- Core of a toy launcher that fires three darts in turn; 50,000 a year.
- Datum: launcher axis at the rear plate's face, z forward; angles as seen from the front.
- Barrels: radius 10, at 75°, 195° and 315°. In each, a 5.6 mm plunger must stop with its face at z 29.1, while a 3.5 mm dart flies on.
- Springs: 5.4 mm across, 3.9 N each, between plungers and rear plate. That plate's screws stand at (−12.9, 6.3) and (14.3, −6).
- Catches: 6.8 mm wide, z 30.9 to 34, sliding 1.4 mm outward from radius 13. Their 3.2 mm springs need a seat at radius 16.8.
- Cam on the axis: 7.6 mm across from z 28.5 to 31.3. From there to z 33.8 its lobe sweeps a radius of 5.4 mm.
- Switch: 5.7 by 4.7 by 3.2 mm, at 255°, radius 6.4 to 11.1, from z 28.
- Front plate: z 34.1, screws at radius 10.5, 15° and 135°.
- Shell: 36.5 mm across. Ribs 1.3 mm thick, 15.6 mm to each side and 6 mm up, stop rotation.

Plungers, catches, cam and switch must line up, so one piece locates them all. I choose injection-moulded PA6, which is tough enough for plungers that strike it at every shot.

A disc, 36.2 mm across and 1.5 mm thick, divides the block. Behind it stand three barrels. Their bores measure 5.9 mm at the disc and widen to 6.5 mm at the rear, so the cores draw out backward. The disc closes each bore down to 3.9 mm: the dart passes and the plunger stops.

In front, three walled channels guide the catches, with a narrower pocket behind each for its spring. An 8 mm hole clears the cam's rear part, and the switch drops into a pocket beside it. The lobe turns ahead of the disc; the channels start at radius 6.5, clear of its 5.4 mm.

Webs, 1 mm thick at the rear, tie the barrels together. Thicker ones, 3 mm there, tie two of them to the rear screw bosses, which hold the springs' 3 × 3.9 = 11.7 N. Two notches in the disc take the shell's ribs.

The model, in build123d:

```python
"""Barrel block. Z = 0 lies 34.9 mm behind the brief's datum, the rear plate's face."""

import math
from functools import cache
from build123d import *

DRAFT = 1.0
RIB, RIB_DRAFT = 1.3, 0.6
PLAY = 0.3  # of a plunger in its bore, on the diameter
PILOT_D = 1.8
BOSS_D = 4.6


def tan(degrees):
    return math.tan(math.radians(degrees))


def polar(radius, degrees, centre=(0, 0)):
    return (centre[0] + radius * math.cos(math.radians(degrees)), centre[1] + radius * math.sin(math.radians(degrees)))


def oblong(x0, y0, x1, y1):
    return [(x0, y0), (x1, y0), (x1, y1), (x0, y1)]


def inset(points, by):
    """A polygon with its edges moved inward: by one distance, or by one for each edge."""
    corners = [Vector(p[0], p[1]) for p in points]
    edges = list(zip(corners, corners[1:] + corners[:1]))
    turn = math.copysign(1, sum(a.cross(b).Z for a, b in edges))
    normals = [Vector(a.Y - b.Y, b.X - a.X).normalized() * turn for a, b in edges]
    by = by if isinstance(by, list) else [by] * len(edges)
    moved = []
    for k, corner in enumerate(corners):
        m, n = normals[k - 1], normals[k]
        c = m.dot(n)
        step = n * by[k] if c > 0.99999 else (m * (by[k - 1] - c * by[k]) + n * (by[k] - c * by[k - 1])) / (1 - c * c)
        moved.append((corner.X + step.X, corner.Y + step.Y))
    return moved


def prism(points, z0, z1, draft=DRAFT):
    """The outline at z0, drawn to z1; it narrows on the way by the draft, or widens if that is negative."""
    ends = ((points, z0), (inset(points, abs(z1 - z0) * tan(draft)), z1))
    return Solid.make_loft([Wire.make_polygon([(x, y, z) for x, y in outline]) for outline, z in ends], ruled=True)


def peg(at, d, z0, z1, draft=DRAFT):
    """A round prism."""
    base = Plane((at[0], at[1], z0), x_dir=(0.6, 0.8, 0), z_dir=(0, 0, z1 - z0))
    if not draft:
        return Solid.make_cylinder(d / 2, abs(z1 - z0), base)
    return Solid.make_cone(d / 2, d / 2 - abs(z1 - z0) * tan(draft), abs(z1 - z0), base)


def rib(points, z0=0, z1=40):
    """A rib whose edge has this outline at z0; it thickens toward the wall."""
    return prism(points, z0, z1, -RIB_DRAFT)


def strip(line, width=RIB):
    """The outline of a band that follows a line."""
    there = inset(line, [width / 2] * (len(line) - 1) + [0]) if len(line) > 2 else None
    a, b = Vector(*line[0]), Vector(*line[1])
    c, d = Vector(*line[-2]), Vector(*line[-1])
    first, last = (Vector(p.Y - q.Y, q.X - p.X).normalized() * width / 2 for p, q in ((a, b), (c, d)))
    steps = [first] + [Vector(*there[k]) - Vector(*line[k]) for k in range(1, len(line) - 1)] + [last]
    steps = [s if s.dot(first) > 0 else -s for s in steps]
    return [tuple(Vector(*p) + s * way)[:2] for way in (1, -1) for p, s in list(zip(line, steps))[::way]]


def solids(shapes):
    return [s for shape in shapes if shape is not None for s in shape.solids()]


def join(*shapes):
    add(solids(shapes), clean=False)


def remove(*shapes):
    add(solids(shapes), mode=Mode.SUBTRACT, clean=False)


BARREL_CIRCLE, BARREL_ANGLES = 10, (75, 195, 315)
BARRELS = [polar(BARREL_CIRCLE, a) for a in BARREL_ANGLES]
BLOCK_BACK = 34.9
BLOCK_FLOOR = 64
CATCH_FLOOR = 65.5
BLOCK_FRONT = 69
CUP_SCREWS, MUZZLE_SCREWS = ((-12.9, 6.3), (14.3, -6)), (polar(10.5, 15), polar(10.5, 135))
BLOCK_R, BLOCK_KEY = 18.1, (15.4, 6)
CAM_LIFT = 1.4
CAM_REST = 255
INDEX_REACH = 2.4
INDEX_NOSE = 1.4
INDEX_HIGH = INDEX_REACH + INDEX_NOSE
HOME_SWITCH, HOME_SEAT = (6.4, 11.1, 2.85, 3.2), 62.9  # from, to, half width, height
CATCH_HALF = 3.4
CATCH_END = 13
CATCH_SEAT = 16.8
PLUNGER_D = 5.6
DART_D = 3.5


def key_notches(z0, z1):
    return [prism(oblong(way * BLOCK_KEY[0], BLOCK_KEY[1] - 0.85, way * 20, BLOCK_KEY[1] + 0.85), z0, z1, 0) for way in (1, -1)]


def switch_seat():
    """The home switch's pocket in the block's floor, with ways for its plunger and its leads."""
    near, far, half, _ = HOME_SWITCH
    gaps = ((oblong(near - 0.1, -half - 0.1, far + 0.1, half + 0.1), HOME_SEAT), (oblong(INDEX_HIGH - 0.3, -1.1, near, 1.1), HOME_SEAT + 0.6),
            (oblong(far, -2, far + 3.4, 2), HOME_SEAT + 0.6))
    return [prism(gap, low, BLOCK_FRONT, -RIB_DRAFT).rotate(Axis.Z, CAM_REST) for gap, low in gaps]


@cache
def make_barrel_block():
    guide = prism(oblong(6.5, -CATCH_HALF - 1.5, 19, CATCH_HALF + 1.5), CATCH_FLOOR, BLOCK_FRONT) & peg((0, 0), 2 * BLOCK_R - 0.3, CATCH_FLOOR,
                                                                                                        BLOCK_FRONT)
    guide = guide.cut(prism(oblong(0, -CATCH_HALF - 0.15, CATCH_END + CAM_LIFT + 0.4, CATCH_HALF + 0.15), CATCH_FLOOR, BLOCK_FRONT, -DRAFT),
                      prism(oblong(9, -1.75, CATCH_SEAT, 1.75), CATCH_FLOOR, BLOCK_FRONT, -DRAFT))
    _, far, half, _ = HOME_SWITCH
    nest = prism(oblong(5, -half - 1.5, far + 1.3, half + 1.5), BLOCK_FLOOR, HOME_SEAT - 1.2)
    webs = [*zip(BARRELS, BARRELS[1:] + BARRELS[:1]), *zip(CUP_SCREWS, BARRELS[1:])]
    with BuildPart() as piece:
        join(peg((0, 0), 2 * BLOCK_R, BLOCK_FLOOR, CATCH_FLOOR))
        join(*(peg(at, 8.7, BLOCK_BACK, BLOCK_FLOOR, -RIB_DRAFT) for at in BARRELS),
             *(peg(at, BOSS_D - 0.1, BLOCK_BACK, BLOCK_FLOOR, -RIB_DRAFT) for at in CUP_SCREWS))
        join(*(rib(strip(web, 1 if k < 3 else 3), BLOCK_BACK, BLOCK_FLOOR) for k, web in enumerate(webs)))
        join(nest.rotate(Axis.Z, CAM_REST))
        remove(*switch_seat())
        join(*(guide.rotate(Axis.Z, a) for a in BARREL_ANGLES), *(peg(at, BOSS_D, CATCH_FLOOR, BLOCK_FRONT) for at in MUZZLE_SCREWS),
             *(peg(at, BOSS_D, BLOCK_FLOOR, BLOCK_FLOOR - 2.5) for at in MUZZLE_SCREWS))
        remove(*(peg(at, PLUNGER_D + PLAY, BLOCK_FLOOR, BLOCK_BACK, -RIB_DRAFT) for at in BARRELS),
               *(peg(at, DART_D + 0.4, BLOCK_FLOOR - 1, CATCH_FLOOR, 0) for at in BARRELS))
        remove(peg((0, 0), 2 * INDEX_HIGH + 0.4, BLOCK_FLOOR, CATCH_FLOOR, 0),
               *(peg(at, PILOT_D, BLOCK_FRONT, BLOCK_FLOOR - 3, RIB_DRAFT) for at in MUZZLE_SCREWS), *key_notches(BLOCK_FLOOR, CATCH_FLOOR))
        remove(*(peg(at, PILOT_D, BLOCK_BACK, BLOCK_BACK + 8, RIB_DRAFT) for at in CUP_SCREWS),
               *(peg(at, 2.8, BLOCK_FRONT, BLOCK_BACK + 12, RIB_DRAFT) for at in CUP_SCREWS))
    return piece.part


result = make_barrel_block()
```
